Lower half of a flooded gearbox in a pool cleaner; 50,000 a year. In mm: x from the machine's middle, y from the drive shaft, z from the floor. It splits from its cover at z 104.

- Chassis floor: top z 55.4. Holes 17.2 at (87, 0) and 6.4 x 5.2 at (42, 0) locate the case. Screws of 3.5 from below at (42, −22), (42, 38), (147, ±13).
- Shafts along x at z 104. At y 0: bearings 10 x 19 x 5 from x 50 and 12 x 21 x 5 from x 62; gear radius 30, x 38 to 46. At y 37.5: bearing 10 x 19 x 5 from x 24, floating 0.6; pinion radius 10.3.
- Spindle at (87, 0): bearing 12 x 21 x 5 from z 57.6. The spindle's foot, 11.4 mm across, turns in the case floor and ends at z 56; there the impeller's stem, 9.3 mm over its corners, plugs into it from below.
- Timer pins, 4 mm, at x 113 and 135; washers at z 66.2 and 71.2; wheel radius 18.5.
- Shifter pins, 4 mm, along y at x 170, z 109, outside y ±12.4; 90 N together, plus 80 N along y. Its bar (x 106.5 to 112.5, y ±29.3, underside z 101) rocks down 6.9° onto the case. Its web (x 102.8 to 105.8, y ±20.6, z 95.6 to 104.1) is guided by the case's side walls. Spring, 6 mm, at (110, 26.2) from z 77.4.
- Cover: screws of 3.5 from above at (27, 16), (59, ±18), (122, ±28), (163, ±21); two 4 mm pegs at (88, ±28).

The two shafts at z 104 lie in the split, so they can be laid in from above. Their bearings rest in half-round saddles. The case is injection moulded in acetal, which swells little in water, with 2.2 mm walls drafted for an upward pull.

A 17 mm spigot and a 5 mm peg find the chassis holes. The second hole is a slot, so small errors in pitch do not matter. Four bosses take the screws from below.

Timer pins need accurate centres and a firm hold. Their bosses rise to the washers, giving seats 10.8 and 15.8 mm long, which are cored and then reamed to 3.92 mm for a press fit. Two ears carry the shifter pins. They are moulded solid, then drilled and reamed through both in one setting, so the pins line up.

The room's side walls guide the shifter's web with 0.2 to 0.4 mm of play a side. Side bays take the ends of the shifter's bar. Their sloping floors are its stop, and one holds a well for the spring. Seven bosses round the flange take the cover's screws, and two 4.1 mm holes its pegs.

The part in CadQuery (millimetres):

```python
"""Gearbox case A."""

import math
import cadquery as cq

WALL = 2.4
SCREW_PILOT = 2.7
BOSS_D = 7.2
PULLEY_Z = 114
BEARING_WIDTH = 5
FLOOR_Z = 53
DECK_Z = FLOOR_Z + WALL
IMPELLER_X = 87
PEG_D = 4
SPLIT_Z = 104  # turbine and drive shafts lie in this plane
DRIVE_MODULE, TURBINE_TEETH, DRIVE_TEETH = 1.25, 14, 46
TURBINE_Y = DRIVE_MODULE * (TURBINE_TEETH + DRIVE_TEETH) / 2
BEARING, LARGE_BEARING = (10, 19), (12, 21)  # bore and outside of sizes 6800 and 6801
TURBINE_BEARING_X = 24
DRIVE_BEARING_X = 50
LARGE_BEARING_X = 62
GEAR_ROOM = (35.2, 47.6)
TURBINE_FLOAT = 0.6  # each way along its axis, since its two seats lie in two mouldings
CASE_WALL, CASE_HALF, CASE_ROOM = 2.2, 21, (69.2, 155)
CASE_FLOOR = DECK_Z + CASE_WALL
CASE_FEET, CASE_PEG, CASE_PILOT_D = [(42, -22), (42, 38), (147, 13), (147, -13)], (42, 0), 17
COVER_SCREWS, COVER_PEGS = [(27, 16), (59, 18), (59, -18), (122, 28), (122, -28), (163, 21), (163, -21)], [(88, 28), (88, -28)]
TUNNEL_R = 13.2
TIMER_MODULE = 0.8
SPINDLE_TEETH = 20
TIMER_WHEEL = 45
TIMER_PINION = 10
TIMER_X = (IMPELLER_X + TIMER_MODULE * (SPINDLE_TEETH + TIMER_WHEEL) / 2,
           IMPELLER_X + TIMER_MODULE * (SPINDLE_TEETH + 2 * TIMER_WHEEL + TIMER_PINION) / 2)
TIMER_Z, TIMER_STEP, WASHER_THICK = 67, 5, 0.8
PIN_D = 4
PIN_SEAT_D = PIN_D - 0.08
PIVOT_X, PIVOT_Z = 170, (PULLEY_Z + SPLIT_Z) / 2
SHIFT_ANGLE = round(2 * math.degrees(math.atan((PULLEY_Z - PIVOT_Z) / (PIVOT_X - IMPELLER_X))), 1)
EAR_HALF = (12.4, 17.8)
BAR_X = 109.5
BAR_WIDTH = 6
BAR_HALF = 29.3
BAR_THICK = 3
BAR_DRAFT = 0.6
SHIFTER_SPRING = dict(wire=0.5, outer=6, active_coils=14, free_length=37, fitted_length=24)  # 3 N; the track's pull adds 9 N and more
SHIFTER_SPRING_AT, SHIFTER_SPRING_Z = (110, 26.2), 77.4
SPINDLE_D = 12


def slope(degrees):
    return math.tan(math.radians(degrees))


def oblong(u0, u1, v0, v1, radius=0):
    return [(u0, v0, radius), (u1, v0, radius), (u1, v1, radius), (u0, v1, radius)]


def contour(workplane, points, inset=0.0):
    """A closed outline through corners (u, v) or (u, v, radius), moved inward by inset."""
    spots = [cq.Vector(p[0], p[1]) for p in points]
    hand = math.copysign(1, sum(a.cross(b).z for a, b in zip(spots, spots[1:] + spots[:1])))
    corners = []
    for k, here in enumerate(spots):
        come, go = (here - spots[k - 1]).normalized(), (spots[(k + 1) % len(spots)] - here).normalized()
        left = [cq.Vector(-way.y, way.x) * hand for way in (come, go)]
        here = here + (left[0] + left[1]) * (inset / (1 + come.dot(go)))
        if len(points[k]) > 2 and points[k][2]:
            radius = max(points[k][2] - inset * math.copysign(1, come.cross(go).z * hand), 0.3)
            half = math.acos(come.dot(go)) / 2
            run = radius * math.tan(half)
            corners.append((here - come * run, here + (go - come).normalized() * (radius * (1 / math.cos(half) - 1)), here + go * run))
        else:
            corners.append((here,))
    outline = workplane.moveTo(corners[0][0].x, corners[0][0].y)
    for k, corner in enumerate(corners):
        if k:
            outline = outline.lineTo(corner[0].x, corner[0].y)
        if len(corner) > 1:
            outline = outline.threePointArc(corner[1], corner[2])
    return outline.close()


def pad(points, start, end, draft=0.0, inset=0.0):
    """An outline extruded along Z; with draft it narrows from start to end."""
    first = contour(cq.Workplane("XY", origin=(0, 0, start)), points, inset)
    if not draft:
        return first.extrude(end - start)
    last = contour(cq.Workplane("XY", origin=(0, 0, end)), points, inset + abs(end - start) * slope(draft))
    return cq.Workplane(obj=cq.Solid.makeLoft([first.val(), last.val()], True))


def turned(profile, at=((0, 0),)):
    """A profile of (radius, height), revolved about an upright axis through each spot."""
    solid = cq.Workplane("XZ").polyline(profile).close().revolve(360, (0, 0, 0), (0, 1, 0))
    return cq.Workplane("XY").pushPoints(at).eachpoint(solid.val()).solids()


def peg(d, start, end, at=((0, 0),), draft=0.0):
    """Round bosses or holes, d across at start; with draft they narrow toward end."""
    return turned([(0, start), (d / 2, start), (d / 2 - abs(end - start) * slope(draft), end), (0, end)], at)


def pilot(mouth, end, at):
    """The cored holes for thread-forming screws."""
    return peg(SCREW_PILOT + 0.15, mouth, end, at, 0.55)


def saddle(steps, at, wall):
    """A stepped trough about an axis along X through at: steps are (radius, from, to)."""
    rings = cq.Workplane("XY")
    for r, start, end in steps:
        lean = (r + wall) * slope(1.5)
        ring = turned([(0, start - wall - lean), (r + wall, start - wall), (r + wall, end + wall), (0, end + wall + lean)])
        rings = rings.add(ring.rotate((0, 0, 0), (0, 1, 0), 90).translate((0, at[0], at[1])))
    return rings


def drive_seats(wall):
    seats = [(size[1] / 2 + 0.06, x - 0.12, x + BEARING_WIDTH + 0.12) for size, x in ((BEARING, DRIVE_BEARING_X), (LARGE_BEARING, LARGE_BEARING_X))]
    return saddle([*seats, (7.6, 49 if wall else 45, 59), (8.6, 58, 71)], (0, SPLIT_Z), wall)


def bearing_pocket(size, mouth, floor, fit, at):
    """The seat of a bearing's outer ring, fit wider than the ring, with a lead-in from its mouth."""
    r = (size[1] + fit) / 2
    return turned([(0, mouth), (r + 0.4, mouth), (r, floor + math.copysign(2.9, mouth - floor)), (r, floor), (0, floor)], at)


def rocked(body, angle):
    """As it lies when it has rocked so far toward reverse."""
    return body.rotate((PIVOT_X, 0, PIVOT_Z), (PIVOT_X, -1, PIVOT_Z), angle)


def bar_faces(y):
    """The heights of the underside and the top of the shifter's bar, so far from its middle; the top meets the cover's underside at TUNNEL_R from the middle."""
    top, lean = SPLIT_Z + TUNNEL_R * slope(BAR_DRAFT), y * slope(BAR_DRAFT)
    return top - BAR_THICK + lean, top - lean


def bays(wall):
    """The two notches in which the shifter's bar runs; their floor is the stop for reverse. One has the well for the shifter's spring."""
    over_floor = rocked(pad(oblong(90, 130, -40, 40), bar_faces(CASE_HALF)[0] - wall, 130), SHIFT_ANGLE)
    plan = oblong(BAR_X - BAR_WIDTH / 2 - 0.5, BAR_X + BAR_WIDTH / 2 + 2, -BAR_HALF - 0.6, BAR_HALF + 0.6)
    well = peg(SHIFTER_SPRING["outer"] + 0.9 + 2 * wall, SPLIT_Z - 6, SHIFTER_SPRING_Z - wall, [SHIFTER_SPRING_AT], 0.6)
    return pad(plan, SPLIT_Z, 80, 0.6, -wall).intersect(over_floor).add(well)


def case_body(wall=0.0):
    """The lower half of a gearbox, wall outside its room."""
    tubs = [pad(oblong(*GEAR_ROOM, -32, TURBINE_Y + 12, 3), SPLIT_Z, CASE_FLOOR - wall, 0.6, -wall),
            pad(oblong(*CASE_ROOM, -CASE_HALF, CASE_HALF, 4), SPLIT_Z, CASE_FLOOR - wall, 0.6, -wall),
            pad([(x, way * y) for way in (1, -1) for x, y in ((150, EAR_HALF[0] + 1), (PIVOT_X - 1, EAR_HALF[0] - 0.4))[::way]], SPLIT_Z, SPLIT_Z - 3 - wall, 0.6, -wall)]
    start, end = 24.3 if wall else 20, TURBINE_BEARING_X + BEARING_WIDTH + TURBINE_FLOAT
    turbine_seat = saddle([(BEARING[1] / 2 + 0.06, start, end), (7.6, 28, 36)], (TURBINE_Y, SPLIT_Z), wall)
    others = cq.Workplane("XY").add(tubs[1]).add(tubs[2]).add(bays(wall)).add(drive_seats(wall)).add(turbine_seat)
    return tubs[0].union(others)


def case_flange(start, end):
    half = [(52, 25), (79, 25), (82, 32.5, 3), (127, 32.5, 3), (130, 25), (167.6, 25, 3), (167.6, EAR_HALF[1] + 0.4), (PIVOT_X + 4.6, EAR_HALF[1] + 0.4)]
    outline = [(22, 53.5, 3), (22, 11, 3), (32, 11), (32, -36, 4), (52, -36, 4), *[(x, -y, *r) for x, y, *r in half], *half[::-1], (52, 53.5, 4)]
    return pad(outline, start, end)


def timer_seat(k):
    """The top of the boss round a timer pin."""
    return TIMER_Z + k * TIMER_STEP - WASHER_THICK


def make_gearbox_case_a():
    """The seats of the pins are reamed: the timer's from cored holes, the shifter's after drilling, through both ears at once."""
    spindle, (inner, outer) = [(IMPELLER_X, 0)], EAR_HALF
    side = cq.Workplane("XZ", origin=(0, 30, 0))
    ear = contour(side, [(PIVOT_X - 4.5, SPLIT_Z - 1), (PIVOT_X + 4.5, SPLIT_Z - 1), (PIVOT_X + 4.3, PIVOT_Z + 4.3, 4.2), (PIVOT_X - 4.3, PIVOT_Z + 4.3, 4.2)]).extrude(60)
    gusset = (
        cq.Workplane("XZ", origin=(0, 30, 0))
        .polyline([(CASE_ROOM[1] + 1, SPLIT_Z - 3.5), (167, SPLIT_Z - 3.5), (167, SPLIT_Z - 6), (CASE_ROOM[1] + 1, SPLIT_Z - 20)])
        .close()
        .extrude(60)
    )

    part = case_body(CASE_WALL).cut(pad(oblong(0, 200, -60, 80), SPLIT_Z, 150))
    part = part.union(case_flange(SPLIT_Z - WALL, SPLIT_Z))
    part = part.union(peg(BOSS_D, SPLIT_Z - 1, SPLIT_Z - 12, COVER_SCREWS, 0.6))
    for way in (1, -1):
        part = part.union(gusset.intersect(pad(oblong(150, 180, way * 11 - 1.1, way * 11 + 1.1), SPLIT_Z, 80, 0.6)))
    part = part.cut(case_body())
    for way in (1, -1):
        part = part.union(ear.intersect(pad(oblong(160, 180, way * inner, way * outer), SPLIT_Z, 115, 0.6)))

    part = (
        part.union(peg(BOSS_D + 0.2, CASE_FLOOR, CASE_FLOOR + 11, CASE_FEET, 0.6))
        .union(peg(CASE_PILOT_D, DECK_Z, FLOOR_Z + 0.2, spindle, 1))
        .union(peg(5, DECK_Z, FLOOR_Z + 0.4, [CASE_PEG], 2))
        .union(peg(LARGE_BEARING[1] + 5, CASE_FLOOR, CASE_FLOOR + BEARING_WIDTH + 0.6, spindle, 1))
        .union(pad(oblong(IMPELLER_X + 12, CASE_ROOM[1] + 0.5, -1, 1), CASE_FLOOR, CASE_FLOOR + BEARING_WIDTH, 0.6))
    )
    for k, x in enumerate(TIMER_X):
        part = (
            part.union(peg(9, CASE_FLOOR, TIMER_Z - 1.6, [(x, 0)], 0.6))
            .union(peg(6.4, TIMER_Z - 1.6, timer_seat(k), [(x, 0)], 0.6))
            .cut(peg(PIN_SEAT_D, timer_seat(k), DECK_Z, [(x, 0)]))
        )

    shifter_pin = cq.Workplane("XZ", origin=(PIVOT_X, 30, PIVOT_Z)).circle(PIN_SEAT_D / 2).extrude(60)
    return (
        part.cut(bearing_pocket(LARGE_BEARING, CASE_FLOOR + BEARING_WIDTH + 0.6, CASE_FLOOR, 0.12, spindle))
        .cut(peg(16.4, CASE_FLOOR, CASE_FLOOR - 0.5, spindle))
        .cut(peg(SPINDLE_D + 0.8, CASE_FLOOR, FLOOR_Z, spindle, 0.6))
        .cut(pilot(DECK_Z, CASE_FLOOR + 12, CASE_FEET))
        .cut(pilot(SPLIT_Z, SPLIT_Z - 16, COVER_SCREWS))
        .cut(peg(PEG_D + 0.1, SPLIT_Z - WALL, SPLIT_Z, COVER_PEGS))
        .cut(shifter_pin)
    )


result = make_gearbox_case_a()
```
